This housing hangs under a flight simulator's cabin and holds the upper swivels of two legs. Datum: midway between the two shaft axes, on the outboard end face. The axes are level, parallel and 190 mm apart. Each shaft has a bearing 150 × 32 mm flush with that face, and one of 125 × 29 mm flush with the inboard face, 400 mm behind.

The cabin's plate lies 94 mm above the axes. Its M20 screws come at 164 mm to each side, 75, 200 and 325 mm inboard; two 16 mm dowels come on the same lines, at 137.5 mm on the right and 262.5 mm on the left, seen from outboard. Seal carriers take four M8 on 168 mm circles outboard, the rear cover four on 148 mm.

Each leg pushes or pulls with up to 112 kN, 170 mm outboard of the datum. Keep within 400 mm of width and 100 mm below the axes. Both bearings need grease. 120 a year.

Each shaft overhangs, so its front bearing takes more than the leg's force: 112 × (186 + 369.5) / 369.5 = 168 kN. Metal belongs round the bores, and little is needed between them. At 120 a year a pattern pays, so it is sand-cast in ductile iron.

The shape is a trough, open at the top, where the cabin's plate closes it and where the core is held. End walls of 45 mm take the 32 mm seats and leave a shoulder behind them. Between the two large seats 40 mm of iron remain. The floor is 25 mm. At the bores' height the sides are 39 mm along most of their length, 27 just behind the front seats, and 20 beside those seats.

The mould parts at that height, with 1.5° of draft each way. Only the top and the two ends are milled, and each pair of seats is ground in one holding, so that the bearings align. The M20 threads are 30 mm deep. Four grease ways from below end behind the bearings. Twelve 9 mm holes, four in each end and four in the floor, hold the casting on the mill's table. They open into the trough, so those in the floor and the outboard end are plugged afterwards, and the rear cover shuts the rest.

The model, in CadQuery:

```python
"""Head housing. A trough with a wall at each end; z runs outboard along the two swivels, y is up. z = 0 lies 170 outboard of the datum, where the legs push."""

import math
import cadquery as cq

HEAD_HALF = 95
GREASE_D = 5
NIPPLE_THREAD = 6
NIPPLE_DEPTH = 8
LEAD_IN = 1
# shoulder: the bore behind the cup
FRONT = {"outer": 150, "width": 32, "shoulder": 136}  # 32020 X outboard
REAR = {"outer": 125, "width": 29, "shoulder": 112}  # 32016 X inboard
SHOULDER_DEPTH = 56
SEAL_PCD = 168
COVER_PCD = 148
DOWEL_D = 16
DOWEL_L = 40
DOWEL_ROOM = 1
HOUSING_AT, HOUSING_L, HOUSING_W, HOUSING_TOP, HOUSING_R, HOUSING_DRAFT = 170, 400, 380, 94, 70, 1.5
HOUSING_BOLTS, HOUSING_ROOM, HOUSING_WALL, HOUSING_FLOOR = (164, 125), 276, 45, 25
CLAMP_D = 9
CLAMP_SINK = 26
HEAD_PLATE_T = 30
PITCH = {3: 0.5, 4: 0.7, 5: 0.8, 6: 1, 8: 1.25, 10: 1.5, 12: 1.75, 16: 2, 20: 2.5, 24: 3}


def circle_of(count, pcd, start=0):
    angles = [math.radians(start + 360 * k / count) for k in range(count)]
    return [(pcd / 2 * math.cos(a), pcd / 2 * math.sin(a)) for a in angles]


def corners_of(dx, dy):
    return [(i * dx / 2, j * dy / 2) for i in (-1, 1) for j in (-1, 1)]


def tap(body, points, m, depth):
    """Blind tapped holes; the tap drill runs three pitches further."""
    return (
        body.pushPoints(points).hole(m, depth)
        .pushPoints(points).hole(m - PITCH[m], depth + 3 * PITCH[m])
    )


def housing_outline():
    """Across the head housing, which is parted at the height of its bores."""
    half, lean = HOUSING_W / 2, HOUSING_TOP * math.tan(math.radians(HOUSING_DRAFT))
    return [
        (-half, 0), (lean - half, -HOUSING_TOP), (half - lean, -HOUSING_TOP),
        (half, 0), (half - lean, HOUSING_TOP), (lean - half, HOUSING_TOP),
    ]


HOUSING_MIDDLE = -HOUSING_AT - HOUSING_L / 2
# on the top face, as (z, x) from the middle
HOUSING_BOLT_SPOTS = [(j * HOUSING_BOLTS[1], i * HOUSING_BOLTS[0]) for i in (-1, 1) for j in (-1, 0, 1)]
HOUSING_DOWELS = [(k * HOUSING_BOLTS[1] / 2, k * HOUSING_BOLTS[0]) for k in (-1, 1)]
HOUSING_CLAMPS, HOUSING_HOLDS = corners_of(28, 76), corners_of(170, 220)
HOUSING_NIPPLES = corners_of(2 * HEAD_HALF, HOUSING_L - 2 * FRONT["width"] - 14)  # one behind each bearing


def housing_room(top):
    """The cored hollow between the housing's end walls."""
    floor = HOUSING_FLOOR - HOUSING_TOP
    return (
        cq.Workplane("XY", origin=(0, floor, HOUSING_MIDDLE))
        .box(HOUSING_ROOM, top - floor, HOUSING_L - 2 * HOUSING_WALL, centered=(True, False, True))
        .edges("not >Y").fillet(10)
    )


def shaft_bore(x):
    """A seat with a lead-in and a shoulder at each end, and the channel between them."""
    front, rear = -HOUSING_AT, -HOUSING_AT - HOUSING_L
    front_r, rear_r = FRONT["outer"] / 2, REAR["outer"] / 2
    shoulder_r, channel_r = FRONT["shoulder"] / 2, REAR["shoulder"] / 2
    # the front shoulder's bore tapers into the channel
    taper = (FRONT["shoulder"] - REAR["shoulder"]) * (shoulder_r - channel_r) / (shoulder_r - channel_r + 1)
    profile = [
        (0, front),
        (front_r + LEAD_IN, front),
        (front_r, front - LEAD_IN),
        (front_r, front - FRONT["width"]),
        (shoulder_r, front - FRONT["width"]),
        (shoulder_r, front - SHOULDER_DEPTH),
        (channel_r, front - SHOULDER_DEPTH - taper),
        (channel_r, rear + REAR["width"]),
        (rear_r, rear + REAR["width"]),
        (rear_r, rear + LEAD_IN),
        (rear_r + LEAD_IN, rear),
        (0, rear),
    ]
    return cq.Workplane("YZ", origin=(x, 0, 0)).polyline(profile).close().revolve(360, (0, 0), (0, 1))


housing = (
    cq.Workplane("XY", origin=(0, 0, -HOUSING_AT))
    .polyline(housing_outline()).close().extrude(-HOUSING_L)
    .edges("|Z and <Y").fillet(HOUSING_R)
    .cut(housing_room(HOUSING_TOP))
    .cut(shaft_bore(-HEAD_HALF))
    .cut(shaft_bore(HEAD_HALF))
)

# the end walls: the tapped holes of seal ring and cover, and the clamp holes
front_face = cq.Workplane("XY", origin=(0, 0, -HOUSING_AT))
rear_face = cq.Workplane(cq.Plane(origin=(0, 0, -HOUSING_AT - HOUSING_L), xDir=(1, 0, 0), normal=(0, 0, -1)))
for face, pcd in ((front_face, SEAL_PCD), (rear_face, COVER_PCD)):
    screws = [(x + p[0], p[1]) for x in (-HEAD_HALF, HEAD_HALF) for p in circle_of(4, pcd, 45)]
    housing = tap(housing.copyWorkplane(face), screws, 8, 16)
    housing = housing.pushPoints(HOUSING_CLAMPS).cskHole(CLAMP_D, CLAMP_SINK, 90, HOUSING_WALL)

# the top face
top_face = cq.Workplane("ZX", origin=(0, HOUSING_TOP, HOUSING_MIDDLE))
housing = tap(housing.copyWorkplane(top_face), HOUSING_BOLT_SPOTS, 20, 30)
housing = housing.pushPoints(HOUSING_DOWELS).hole(DOWEL_D, DOWEL_L - HEAD_PLATE_T / 2 + DOWEL_ROOM)

# the underside: a nipple's thread and the drilling behind it, and the clamp holes
underside = cq.Workplane("XZ", origin=(0, -HOUSING_TOP, HOUSING_MIDDLE))
housing = (
    housing.copyWorkplane(underside)
    .pushPoints(HOUSING_NIPPLES).hole(NIPPLE_THREAD, NIPPLE_DEPTH)
    .pushPoints(HOUSING_NIPPLES).hole(GREASE_D, HOUSING_TOP - REAR["shoulder"] / 2 + 1)
    .pushPoints(HOUSING_HOLDS).hole(CLAMP_D, HOUSING_FLOOR)
)

result = housing
```
